- Protect the electronics on the back of a robot hand. Researchers take this cover off often, with a screwdriver.
- Coordinates: x from the centre line, y to the back, z from the arm's mounting face.
- It fastens to a plate whose back face is at y 14.4, with M2 threads through 2.28 mm of metal at x ±28.5, z 31.3 and x ±34.2, z 65.
- Two boards lie on that plate, 62 mm wide and 1 mm thick, from z 34.5 to 79. Within 25 mm of the centre line they carry plugs 3 mm high.
- Three button screw heads, 4.7 mm across and 1.4 mm high, also stand on the plate's back, at the cover's finger edge: x −23.5, z 87; x −1, z 88; and x 19.5, z 82.5.
- The palm covers meet it at y −8, along both sides of the hand: about x ±38 at z 26, ±41.4 at z 58 and ±48.5 at z 98.
- Four fingers leave at the top and must swing freely; the wrist begins at z 28.3.
- No grip load. Indoor use, 40 a year.

The cover is a shallow, doubly curved tray. I laser-sinter it in PA12: no mould, and the screw bosses come with the skin.

Its back is a very flat dome, 22.5 mm from the datum at the crest, with sides that run down to the palm covers and stop 0.2 mm short of the y −8 plane. With a 1.6 mm wall, about 5.5 mm stays free above the boards at the crest, enough for 3 mm plugs and their wires. The long edges are rounded by 12 mm.

Four bosses, 5.8 mm across, stand straight on the plate, so that tightening a screw doesn't bend the skin. The finger opening also trims the upper two, at z 65: left so, they would end 0.3 mm above the plate, and their screws would pull the skin down. So I carry these two on by 0.3 mm after the opening is cut, to the plate's back at y 14.38. The heads are sunk, with 2.8 mm of nylon beneath all four. An M2 × 5 screw then reaches 2.2 mm into the plate, nearly its full thickness, without standing out behind.

The finger end is open up to the plate's back, so nothing limits the fingers' swing. At the wrist a 1 mm end wall closes the gap above the plate.

The model, in CadQuery:

```python
"""Back cover."""

import math
import cadquery as cq

CLEAR = 0.3
CLEARANCE = {2: 2.4}
COUNTERBORE = {2: 4.3}
CHEEK = 2.3
FINGERS = {"index": (-37, 91, -15), "middle": (-12.5, 95, 0),
           "ring": (11, 92, 5), "little": (34, 79.5, 18)}  # spread axis (x, z), splay
LUG_FRONT = -7.5 - CHEEK
LUG_W = 22.5
SHELL_EDGE = -4.8
BACK_Y = 12.1
BACK_T = 2.28
RAIL_X = 28.5
PILLAR_D = 5
PILLARS = [(-23.5, 87), (-1, 88), (19.5, 82.5)]
SKIN_SIDES = [(26, -38, 38), (58, -41.3, 41.5), (98, -48, 49)]  # z, left, right
PALM_CROWN, BACK_CROWN = ((0, -19.6, 50), 300, 8), ((0, 22.5, 56), 400, 12)
WALL = 1.6
SPLIT_Y = -8
SEAM = 0.4
COVER_SCREWS = [(s * x, z) for s in (-1, 1) for x, z in ((RAIL_X, 31.3), (34.2, 65))]
COVER_SEAT = 17.2
FOOT_Z = (23.3, 28.3)
SIDES, FAR = (-1, 1), 120
BOARD_Y = BACK_Y + BACK_T


def on_palm(name, across, along):
    """x and z of a point beside a finger's spread axis."""
    x, z, splay = FINGERS[name]
    c, s = math.cos(math.radians(splay)), math.sin(math.radians(splay))
    return x + across * c + along * s, z - across * s + along * c


def at_y(y):
    """A workplane drawn in (x, z); a negative extrusion runs towards the back."""
    return cq.Workplane("XZ", origin=(0, y, 0))


def skin(wall=0):
    """The palm's outer body between two crowns, or its room if wall is given."""
    left, right = [(x + wall, z) for z, x, _ in SKIN_SIDES], [(x - wall, z) for z, _, x in SKIN_SIDES]
    body = (
        at_y(40)
        .moveTo(*left[0])
        .threePointArc(left[1], left[2])
        .lineTo(*right[2])
        .threePointArc(right[1], right[0])
        .close()
        .extrude(80)
    )
    crowns = (PALM_CROWN, BACK_CROWN)
    for s, ((x, y, z), radius, _) in zip(SIDES, crowns):
        body = body.intersect(cq.Workplane(origin=(x, y - s * radius, z)).sphere(radius - wall))
    for s, (_, _, edge) in zip(SIDES, crowns):
        body = body.edges().filter(
            lambda e: e.Center().y * s > 0 and abs(e.startPoint().z - e.endPoint().z) > 10
        ).fillet(edge - wall)
    return body


def palm_outline(inset=0):
    """The shells seen from the palm: their top edge steps from finger to finger."""
    edge = [on_palm(name, s * (LUG_W / 2 + 0.2), SHELL_EDGE - inset) for name in reversed(FINGERS) for s in (1, -1)]
    edge[1:3] = [(edge[1][0] - 0.7 - inset, edge[1][1] + 0.2), (edge[2][0] - inset, edge[2][1])]
    return [(-60, sole - inset), (60, sole - inset), on_palm("little", 25, SHELL_EDGE - inset),
            *edge[1:-1], on_palm("index", -25, SHELL_EDGE - inset)]


sole = FOOT_Z[1] + 0.2

# the room in the shell, round its screw bosses
room = (
    skin(WALL)
    .cut(at_y(BOARD_Y).pushPoints(COVER_SCREWS).circle(2.9).extrude(-FAR))
    .intersect(at_y(SPLIT_Y - 1).polyline(palm_outline(WALL)).close().extrude(-FAR))
    .cut(at_y(BOARD_Y + CLEAR).moveTo(0, (sole + 1) / 2).rect(FAR, sole + 1).extrude(-FAR))
)

finger_mouth = (
    at_y(LUG_FRONT - CLEAR)
    .polyline([(-35, 60), (35, 60), (41, 68), (43, 100), (-45, 100), (-42.8, 80)])
    .close()
    .extrude(-(BOARD_Y + CLEAR - (LUG_FRONT - CLEAR)))
)

cover = (
    skin()
    .intersect(at_y(SPLIT_Y + SEAM / 2).polyline(palm_outline()).close().extrude(-FAR))
    .cut(room)
    .cut(finger_mouth)
    # the mouth trims the upper two bosses, so they are carried on to the plate
    .union(at_y(BOARD_Y).pushPoints(COVER_SCREWS[1::2]).circle(2.9).extrude(-CLEAR))
    .cut(at_y(0).pushPoints(PILLARS).circle(PILLAR_D / 2 + CLEAR).extrude(-(BOARD_Y + 1.8)))
    .cut(at_y(COVER_SEAT).pushPoints(COVER_SCREWS).circle(COUNTERBORE[2] / 2).extrude(-FAR))
    .cut(at_y(BOARD_Y).pushPoints(COVER_SCREWS).circle(CLEARANCE[2] / 2).extrude(-(COVER_SEAT - BOARD_Y)))
)

result = cover
```
